A hand-held 30 cc engine needs a wheel on its crank that blows cooling air, carries the ignition magnet and drives the clutch shoes. z runs from the crank's middle toward the clutch.
- Crank: 1:5 taper, 12.01 mm at z = 39, ending at 55; 3 mm key, its top 6.2 mm from the axis; M8 nut with washer at z = 70.
- Fan's back wall at z = 38; duct bore 86 mm. Air also arrives from the clutch side.
- Magnet: 10 g wedge, 26 mm wide at radius 33, 17 at 42, z 68 to 76, 28° from the key. Balance weight opposite: radius 32 to 39.5, 39° long, same z.
- Ignition module's face: radius 42.3.
- Two shoes on 8 mm shoulder screws (M6 x 11), radius 17, square to the key; shoulders start at z = 74, washers at 78.4. Each shoe's flat, 13 mm from the axis beyond z = 80, needs a rest.
- 1.2 N m, up to 10,500 rpm; 60,000 a year.

The wheel must blow, spark and drive in one piece, so I die cast it in A380. Aluminium doesn't bridge the magnet's poles as steel would.

Twelve vanes reach from radius 22 to 41 and stand 26.5 mm toward the engine. They thin from 3 to 2 mm, so they leave the die along the axis. Four 9 mm holes in the 4 mm web let in the air from the clutch side.

Magnet and balance weight are cast in. At 10,500 rpm the magnet pulls outward with 0.010 kg x 0.037 m x 1,100² = 450 N; its wedge is wider inside, so the rim holds it. The rim's draft takes it from radius 42 at the web to 41.8 at its open end, which leaves 0.33 mm to the module at z = 68 and 0.47 mm at z = 76.

The taper carries the torque; the broached keyway only sets the timing. Each shoe screw has 11 mm of thread, and its shoulder stands 4.4 mm deep in a bored seat, which takes the side load off the thread. The shoes' rests are cast on as two pins.

The model, in FreeCAD:

```python
"""Flywheel."""

from math import cos, radians, sin, tan
import FreeCAD as App
import Part
from FreeCAD import Vector


def both(*spots):
    """Each spot and its image half a turn on."""
    return [(side * x, side * y) for x, y in spots for side in (1, -1)]


def polar(r, angle):
    return r * cos(radians(angle)), r * sin(radians(angle))


JOURNAL = 12.01
FAN_R = 42
FAN_Z = 39.5
FAN_FACE = 70
FAN_BORE = 8.4
TAPER = (39, 55)
KEY = 3
KEYWAY = 6.4
ADVANCE, INSERT_Z, COUNTER_ARC = 28, (68, 76), 39  # the magnet passes the module before top dead centre; magnet and counterweight are cast in
SHOE_PIVOT = (-17, 0)
SHOE_Z = 80
SHOE_FLAT = 13
SHOULDER_D, SHOULDER_SEAT, SHOE_BOSS = 8, 74, 78.4  # each pivot's shoulder stands in a bored seat

ORIGIN = Vector(0, 0, 0)
Z_AXIS = Vector(0, 0, 1)


def polygon_face(points):
    points = [Vector(*p) for p in points]
    return Part.Face(Part.makePolygon(points + points[:1]))


def turned(outline, arc=360):
    """An (r, z) outline revolved about the z axis."""
    return polygon_face([(r, 0, z) for r, z in outline]).revolve(ORIGIN, Z_AXIS, arc)


def boss(d, z0, z1, at, draft):
    """Round bosses, d across at z0, that narrow toward z1."""
    h = abs(z1 - z0)
    return [
        Part.makeCone(d / 2, d / 2 - h * tan(radians(draft)), h, Vector(x, y, z0), Vector(0, 0, z1 - z0))
        for x, y in at
    ]


def taper_r(z):
    return JOURNAL / 2 - (z - TAPER[0]) / 10


def make_counterweight():
    """It cancels the magnet, so that the flywheel is in balance by itself."""
    z0, z1 = INSERT_Z
    weight = turned([(32, z0), (39.5, z0), (39.5, z1), (32, z1)], COUNTER_ARC)
    return weight.rotated(ORIGIN, Z_AXIS, ADVANCE - 90 - COUNTER_ARC / 2)


def make_magnet():
    z0, z1 = INSERT_Z
    outline = polygon_face([(-13, 33, z0), (13, 33, z0), (8.5, FAN_R, z0), (-8.5, FAN_R, z0)])
    return outline.extrude(Vector(0, 0, z1 - z0)).rotated(ORIGIN, Z_AXIS, ADVANCE)


TAPER_END = TAPER[0] + 5 * (JOURNAL - FAN_BORE)
web = FAN_FACE - 4

# hub with its tapered bore, web and rim
wheel = turned([
    (taper_r(FAN_Z), FAN_Z), (10.6, FAN_Z), (11.2, web), (FAN_R, web), (FAN_R - 0.2, 78),
    (38, 78), (37.4, FAN_FACE), (FAN_BORE / 2, FAN_FACE), (FAN_BORE / 2, TAPER_END),
])

# fan blades, drawn on the web and narrowing downward
blade_in, blade_out = 22, FAN_R - 1
half, corner_r = 3 / 2, 1.2
narrowing = (web - FAN_Z) * tan(radians(1.1))
x0, x1 = blade_in + corner_r, blade_out - corner_r  # centres of the rounded corners
y1 = half - corner_r

lengthwise = polygon_face([
    (blade_in, -y1, web), (blade_out, -y1, web),
    (blade_out - narrowing, -y1, FAN_Z), (blade_in + narrowing, -y1, FAN_Z),
]).extrude(Vector(0, 2 * y1, 0))
crosswise = polygon_face([
    (x0, -half, web), (x0, half, web),
    (x0, half - narrowing, FAN_Z), (x0, narrowing - half, FAN_Z),
]).extrude(Vector(x1 - x0, 0, 0))
corner = Part.makeCone(
    corner_r - narrowing, corner_r, web - FAN_Z, Vector(0, 0, FAN_Z), Z_AXIS, 90
)
corners = [
    corner.rotated(ORIGIN, Z_AXIS, angle).translated(Vector(x, y, 0))
    for angle, x, y in ((0, x1, y1), (90, x0, y1), (180, x0, -y1), (270, x1, -y1))
]
blade = lengthwise.multiFuse([crosswise] + corners).removeSplitter()
wheel = wheel.multiFuse([blade.rotated(ORIGIN, Z_AXIS, angle) for angle in range(0, 360, 30)])

wheel = wheel.multiFuse(
    boss(14.5, FAN_FACE, SHOE_BOSS, both(SHOE_PIVOT), 2)
    + boss(13, web, web - 3, both(SHOE_PIVOT), 2)
    + boss(5.4, FAN_FACE, SHOE_Z + 6, both((9, SHOE_FLAT - 2.5)), 1.2)  # the shoe's rest
).removeSplitter()

# air from the front vents passes the clutch and enters here
for vent in boss(9, FAN_FACE, web, both(polar(16.8, 85), polar(16.8, 128)), 3):
    wheel = wheel.cut(vent)
wheel = wheel.cut(make_magnet()).cut(make_counterweight())

# keyway
wheel = wheel.cut(Part.makeBox(KEY, KEYWAY, FAN_FACE - FAN_Z, Vector(-KEY / 2, 0, FAN_Z)))

# shoe pivots
for x, y in both(SHOE_PIVOT):
    wheel = wheel.cut(Part.makeCylinder(6 / 2, SHOE_BOSS - FAN_Z, Vector(x, y, FAN_Z)))
    wheel = wheel.cut(
        Part.makeCylinder(SHOULDER_D / 2, SHOE_BOSS - SHOULDER_SEAT, Vector(x, y, SHOULDER_SEAT))
    )

result = wheel.removeSplitter()
Part.show(result)
```
